- A tow robot charges by driving up to a dock. This piece is one pole: the dock's sprung pin presses on it and 30 A at 48 V flows.
- The pin aims at the middle of the piece, but may land 30 mm to either side and 5 mm up or down, and slides a little as the robot settles.
- It sits in a recess of an insulating block. The recess's floor is 3 mm below the block's face, and the pin must never rest on the block.
- Room in the block's face: 98 × 24 mm.
- The block has two 8.2 mm holes to the rear, 25 mm to each side of the middle. The current is taken off behind the outer one.
- Dusty air; several dockings a day.
- 300 a year.

The parking error sets the size. The pin can land anywhere in a field of 60 × 10 mm, so I make the plate 90 × 18 mm: 15 mm to spare at each end, 4 mm above and below. Its corners have a radius of 3 mm.

It is 4 mm thick, so its face stands 1 mm proud of the block and the pin touches metal only. Even across a 5 mm stud hole there are 13 × 4 = 52 mm² of copper, which 30 A loads with 0.6 A/mm². Heat in the plate is no concern.

The pin may land right over the fixings, so there can be no screw heads. Two flush M5 clinch studs go into 5 mm holes, 25 mm from the middle. They clamp the plate from the rear, where the current is taken off at the outer one. The plate is laser-cut, then drilled for the studs, and nickel-plated because bare copper tarnishes.

CAD program (FreeCAD, mm):

```python
"""Power contact."""

import FreeCAD as App
import Part
from FreeCAD import Vector

POWER_W = 90
POWER_H = 18
POWER_T = 4
POWER_STUD = 25
CONTACT_R = 3
SIDES = (-1, 1)
POWER_STUDS = [Vector(s * POWER_STUD, 0, POWER_T) for s in SIDES]


def drill(shape, places, d, depth):
    holes = [Part.makeCylinder(d / 2, depth, place, Vector(0, 0, -1)) for place in places]
    return shape.cut(holes)


def make_power_contact():
    contact = Part.makeBox(POWER_W, POWER_H, POWER_T, Vector(-POWER_W / 2, -POWER_H / 2, 0))
    corners = [e for e in contact.Edges if abs(e.CenterOfMass.z - POWER_T / 2) < 1e-6]
    contact = contact.makeFillet(CONTACT_R, corners)
    return drill(contact, POWER_STUDS, 5, POWER_T)  # flush clinch studs


result = make_power_contact()
Part.show(result)
```
